Customers of a toy drone change its battery through an opening in the tail, and this part closes it. 50,000 are needed a year.

Datum: x right, y to the nose, z up from the seam between the frame's shells.

- The opening runs from the belly at z -16 up to the seam. It is 30.7 mm wide at the belly and slightly wider above. In the belly it reaches forward to y -41.9. A fixed apron, x ±13.3 and z -14.6 to -13.7, covers it from there to 2.1 mm inside the tail's face, and the door's lower edge swings under it. The tail is an arc of 62 mm radius through (0, -51.2), leaning 2° inward toward the belly.
- Pivot seats lie at each side from x 15.35 to 17.8, centred on y -45.6. Each is 2.6 mm long in y and open from z -15 to -12.5.
- A fixed keeper, 7 mm wide, hangs at the middle. Its lower edge is at z -1.05 and its inner face at y -49.5.
- Two lugs at x ±10.5 stop the door 1.3 mm inside the tail's face.
- The battery slides out straight toward the tail, within x ±12.5 and from z -13.6 to -6.1.
- The battery's connectors lie inside, up to z -10, and its pull tab lies over them, up to z -7.7 and back to y -47.5. Above the tab the middle is free as far forward as y -39.
- It opens to about 120°, out of the battery's path, with one finger at about 2 N, stays attached, and lets warm air out.

One moulding has to be door, hinge and latch, so I choose ABS, which is stiff enough for a panel and springy enough for a small latch. The panel is 30 mm wide and 1.1 mm thick and follows the tail's arc, with at least 0.35 mm of play at each side.

Two 2.2 mm pegs on ears reach x ±17.4. They have 0.1 to 0.2 mm of play in their seats.

The latch is a hairpin, up to 7 mm wide, with a gap of about 1.7 mm between its legs. Folding it back doubles the length that bends within the short room inside. Its barb rises behind the keeper, 0.8 mm above the keeper's lower edge. The leg behind the barb is about 1 mm thick, thinner than the lip, so the bending stays out of the lip. The lip stands 1.2 mm out of the tail for a fingertip, and the sill of its notch stops it before it bends too far. The open door has to swing until its lower edge meets the belly, at about 120°: at 100° the hairpin's bend still stands 3.5 mm into the battery's path, and at 120° it lies just under it, by less than 0.2 mm.

Three ribs give grip, and four slots at the lower edge let air out. The mould opens toward the tail and reaches through the notch to form the barb, so it needs no slide.

The part in build123d (millimetres):

```python
"""Battery door."""

from functools import cache
from math import radians, tan
from build123d import *

WALL = 1.0
THIN = 0.9
DRAFT = 0.7
LEAN, BELLY_DRAFT = 9.5, 2
TAIL_Y, TAIL_R = -51.2, 62
TAIL_KNEE = 8.2
TAIL_BEVEL = 52
BELLY = -16
DOOR_HALF = 15
DOOR_T = 1.1
DOOR_R = 1.2
DOOR_SLOTS, DOOR_SLOT_PITCH, DOOR_SLOT_W, DOOR_SLOT_H = 4, 5.7, 1.9, 3.2
GRIP_W, GRIP_RIBS = 9, (-6.2, -8.1, -10)
HINGE_Y = -45.6
HINGE_Z = -13.8
PEG_D = 2.2
PEG_X = 17.4
LATCH_W, LATCH_T, LATCH_TOP, LATCH_NOTCH, LATCH_LIP = 7, 1.5, -1.35, 9.6, 1.3
LATCH_GAP = 1.7
LATCH_Y = -41.9
LATCH_BARB = 1.1
KEEPER_Y = -49.5
LATCH_LEAF = 0.95  # behind its barb the hairpin is thinner than its lip, so that it springs back from the sill
LATCH_Z, BARB_Y = LATCH_TOP - LATCH_T - 0.15 - LATCH_GAP / 2, KEEPER_Y + 0.1
LATCH_PLAN = [(LATCH_W / 2 - 0.7, LATCH_Y + 3, 0.5), (LATCH_W / 2, TAIL_Y + DOOR_T / 2, 4), (LATCH_W / 2 - 0.3, TAIL_Y - LATCH_LIP + 0.1, 0.6)]


def rib(x, y, root, tip, mode=Mode.ADD, draft=DRAFT):
    """A rib, or a pocket, that spans x and y at its tip, with draft toward the root."""
    more = 2 * abs(tip - root) * tan(radians(draft))
    ends = [Pos(sum(x) / 2, sum(y) / 2, z) * Face.make_rect(abs(x[1] - x[0]) + m, abs(y[1] - y[0]) + m) for z, m in ((root, more), (tip, 0))]
    loft(ends, ruled=True, mode=mode)


def outline(half, z=0, inset=0):
    """A symmetric outline with round corners, set in by inset."""
    rows = half + [(-x, y, r) for x, y, r in reversed(half)]
    points, radii = [], []
    for before, (x, y, r), after in zip(rows[-1:] + rows, rows, rows[1:] + rows):
        a, b = Vector(x - before[0], y - before[1]).normalized(), Vector(after[0] - x, after[1] - y).normalized()
        points.append(Vector(x, y) + Vector(a.Y + b.Y, -a.X - b.X) * (inset / (1 + a.dot(b))))
        radii.append(max(r - inset if a.cross(b).Z < 0 else r + inset, 0.4))
    with BuildSketch() as sketch:
        with BuildLine():
            FilletPolyline(*points, radius=radii, close=True)
        make_face()
    return Pos(0, 0, z) * sketch.face()


def prism(half, low, high, inset=0, mode=Mode.ADD):
    extrude(outline(half, low, inset), high - low, dir=(0, 0, 1), mode=mode)


@cache
def tail(side, inset):
    """The round that ends the upper (1) or lower (-1) shell at the tail."""
    slope, r = tan(radians(LEAN if side > 0 else BELLY_DRAFT)), TAIL_R - inset
    with BuildPart() as part:
        with BuildSketch(Plane.YZ):
            knee = TAIL_KNEE - 0.4 * inset
            upper = [(r - knee * slope, knee), (r - knee * slope - (20 - knee) * tan(radians(TAIL_BEVEL)), 20)]
            Polygon((0, -2 * side), (r + 2 * slope, -2 * side), *(upper if side > 0 else [(r - 20 * slope, -20)]), (0, 20 * side), align=None)
        revolve(axis=Axis.Z)
    return Pos(0, TAIL_Y + TAIL_R) * part.part


@cache
def make_battery_door():
    with BuildPart() as part:
        rib((-DOOR_HALF, DOOR_HALF), (TAIL_Y - 1, HINGE_Y), -0.3, BELLY, draft=0)
        fillet(part.edges().filter_by(Axis.Y).group_by(Axis.Z)[-1], DOOR_R)
        add(tail(-1, 0), mode=Mode.INTERSECT)
        # Ears and hinge pegs
        with BuildPart(mode=Mode.PRIVATE) as ear:
            with BuildSketch(Plane.YZ.offset(DOOR_HALF - DOOR_T)):
                with Locations((HINGE_Y, HINGE_Z)):
                    Circle(1.8)
                    Polygon((0, -1.8), (0, 1.8), (-2.8, 2), (-2.8, -2), align=None)
            extrude(amount=DOOR_T)
            with BuildSketch(Plane.YZ.offset(DOOR_HALF - WALL / 2)):
                with Locations((HINGE_Y, HINGE_Z)):
                    Circle(PEG_D / 2)
            extrude(amount=PEG_X - DOOR_HALF + WALL / 2)
            chamfer(ear.edges().sort_by(Axis.X)[-1], 0.3)
        add(tail(-1, DOOR_T), mode=Mode.SUBTRACT)
        add([ear.part, ear.part.mirror(Plane.YZ)])
        with BuildPart():
            with Locations(*[(0, TAIL_Y, z) for z in GRIP_RIBS]):
                Box(GRIP_W, 3, THIN)
            add(tail(-1, -0.45), mode=Mode.INTERSECT)
            add(tail(-1, 0.5), mode=Mode.SUBTRACT)
        with BuildSketch(Plane.XZ.offset(-HINGE_Y)):
            with Locations((0, BELLY)):
                with GridLocations(DOOR_SLOT_PITCH, 0, DOOR_SLOTS, 1):
                    RectangleRounded(DOOR_SLOT_W, 2 * DOOR_SLOT_H, 0.5)
            with Locations((0, LATCH_Z - LATCH_GAP / 2)):
                Rectangle(LATCH_NOTCH, 5, align=(Align.CENTER, Align.MIN))
        extrude(amount=8, mode=Mode.SUBTRACT)
        # The latch is a hairpin spring: a finger presses its lip down with about 2 N, and the barb clears the keeper; the notch's sill stops it.
        lip, root, barb, inner = TAIL_Y - LATCH_LIP, TAIL_Y + DOOR_T / 2, BARB_Y, LATCH_GAP / 2
        outer = inner + LATCH_LEAF
        with BuildPart():
            with BuildSketch(Plane.YZ):
                with Locations((LATCH_Y, LATCH_Z)):
                    Circle(outer)
                    Polygon((0, outer), (barb - LATCH_Y + 2, outer + 0.1), (barb - LATCH_Y, LATCH_TOP - LATCH_Z + 0.04), (lip - LATCH_Y, LATCH_TOP - LATCH_Z), (lip - LATCH_Y, 0), (root - LATCH_Y, 0),
                            (root - LATCH_Y, -outer - 0.8), (root - LATCH_Y + 3.5, -outer - 0.1), (0, -outer), align=None)
                    Circle(inner - 0.05, mode=Mode.SUBTRACT)
                    Polygon((0, inner - 0.05), (lip - LATCH_Y, inner + 0.06), (lip - LATCH_Y, -inner - 0.06), (0, 0.05 - inner), align=None, mode=Mode.SUBTRACT)
                with Locations((barb, LATCH_TOP)):
                    Polygon((0, -0.7), (4, -0.7), (0.5, LATCH_BARB), (0, LATCH_BARB), align=None)
            extrude(amount=LATCH_W, both=True)
            prism(LATCH_PLAN, BELLY, 0, mode=Mode.INTERSECT)
    return part.part


result = make_battery_door()
```
